- Right wall of a shallow drawer; it carries the bottom and stands on a runner.
- Datum: lower front corner of the outer face; y back, z up.
- Front panel: at y = 0, with a standard cam bolt at z = 53 and an 8 mm dowel hole at z = 32, 7.5 in from the outer face.
- Back panel: 15 thick, y = 285 to 300, butts the inner face. It has a dowel standing 10 out at z = 32 and a pilot for a 4 × 40 screw at z = 64.
- Bottom: 3 thick, centred near z = 18, reaches 7.25 into this part.
- Runner: a foot under the lower edge, with holes 6 in from the outer face at y = 42, 152 and 252, for 3.5 × 14 screws. It fills the gap outside, so nothing may stand out.
- Above: the table's top at z = 115. The drawer lifts 24.5 to come out.
- Loads: half of 5 kg; 125 N forward at the front joint.
- 10,000 a year.

Lifting the drawer out needs 24.5 under the top at 115, so the side can be 90 high. It is 300 long, in 15 MDF, sawn, grooved, bored, routed and painted. The saw leaves sharp edges, and a hand meets them, so a 0.4 break is routed round both faces before painting.

The bottom slides into a groove 3.5 wide and 8 deep, which leaves 7 of board outside. It runs the full length, so the cutter passes straight through and the bottom can go in from the front.

The front's bolt enters an 8 mm hole in the end and meets a cam 34 back, in a bore 12 deep from inside the drawer. A dowel below it takes the shear.

At the rear, one dowel and one screw hold the back and stop it from turning. The screw's 4.5 hole is countersunk to 8, so its head stays out of the runner's gap.

The runner's pilots go 12.5 up from the lower edge and end below the groove, whose lower face is at 16.25.

The model, in CadQuery:

```python
"""Right drawer side. x = 0 is the middle of its thickness, so the outer face is at x = 7.5."""

import cadquery as cq

HEIGHT = 760
BOARD = 15
EDGE_BREAK = 0.4  # routed round both faces, as a hand meets their edges
CASE_H = 150
CASE_Z = HEIGHT - CASE_H
FLOOR_Z = CASE_Z + BOARD
RUNNER_Y, RUNNER_Z = 2, FLOOR_Z + 2
RUNNER_DRAWER_HOLES = (40, 150, 250)
RUNNER_UNDER = 3
RUNNER_SCREW_IN = 6
FRONT_REVEAL, FRONT_H = 7, 131
FRONT_Z = HEIGHT - FRONT_REVEAL - FRONT_H
DRAWER_L, DRAWER_H, DRAWER_Z = 300, 90, RUNNER_Z + RUNNER_UNDER
DRAWER_BACK_Y = DRAWER_L - BOARD / 2
DRAWER_DOWEL_UP, DRAWER_SCREW_UP = 32, 64
GROOVE_W, GROOVE_DEEP, GROOVE_UP = 3.5, 8, 18  # up to its middle
HANDLE_DOWN = 70  # from the front's upper edge
HANDLE_Z = FRONT_Z + FRONT_H - HANDLE_DOWN
DRAWER_CAM_UP = HANDLE_Z - DRAWER_Z  # the front's cams lie level with the pull
DOWEL_D = 8
DOWEL_L = 30
DOWEL_IN_FACE = 10
DOWEL_SPARE = 2
DOWEL_FACE_HOLE = (DOWEL_D, DOWEL_IN_FACE + DOWEL_SPARE)  # a hole is (diameter, depth)
DOWEL_EDGE_HOLE = (DOWEL_D, DOWEL_L - DOWEL_IN_FACE)  # the dowel is tapped home in the edge
CAM_D, CAM_H, CAM_AXIS, CAM_B = 15, 11.5, 7.5, 34  # 15 mm cam, bored 34 from the edge
CAM_UNDER = CAM_H - CAM_AXIS + 0.5  # the bore's floor, below the bolt's axis
PIN_EDGE_HOLE = (8, CAM_B)
RUNNER_PILOT = (2.5, 12.5)
BACK_HOLE = 4.5
BACK_SINK = 8


def cam_hole(thickness):
    return CAM_D, thickness / 2 + CAM_UNDER


x = -BOARD / 2  # the inward face
inner = cq.Workplane("ZY", origin=(x, 0, 0))
outer = cq.Workplane("YZ", origin=(-x, 0, 0))
under = cq.Workplane("YX")
front = cq.Workplane("XZ")

groove = cq.Workplane(origin=(x, DRAWER_L / 2, GROOVE_UP)).box(2 * GROOVE_DEEP, DRAWER_L, GROOVE_W)

side = (
    cq.Workplane()
    .box(BOARD, DRAWER_L, DRAWER_H, centered=(True, False, False))
    .faces("|X")
    .edges()
    .chamfer(EDGE_BREAK)
    .cut(groove)
    .copyWorkplane(inner)
    .pushPoints([(DRAWER_CAM_UP, CAM_B)])
    .hole(*cam_hole(BOARD))
    .copyWorkplane(inner)
    .pushPoints([(DRAWER_DOWEL_UP, DRAWER_BACK_Y)])
    .hole(*DOWEL_FACE_HOLE)
    .copyWorkplane(under)
    .pushPoints([(RUNNER_Y + y, BOARD / 2 - RUNNER_SCREW_IN) for y in RUNNER_DRAWER_HOLES])
    .hole(*RUNNER_PILOT)
    .copyWorkplane(outer)
    .pushPoints([(DRAWER_BACK_Y, DRAWER_SCREW_UP)])
    .cskHole(BACK_HOLE, BACK_SINK, 90)
    .copyWorkplane(front)
    .pushPoints([(0, DRAWER_CAM_UP)])
    .hole(*PIN_EDGE_HOLE)
    .copyWorkplane(front)
    .pushPoints([(0, DRAWER_DOWEL_UP)])
    .hole(*DOWEL_EDGE_HOLE)
)

result = side
```
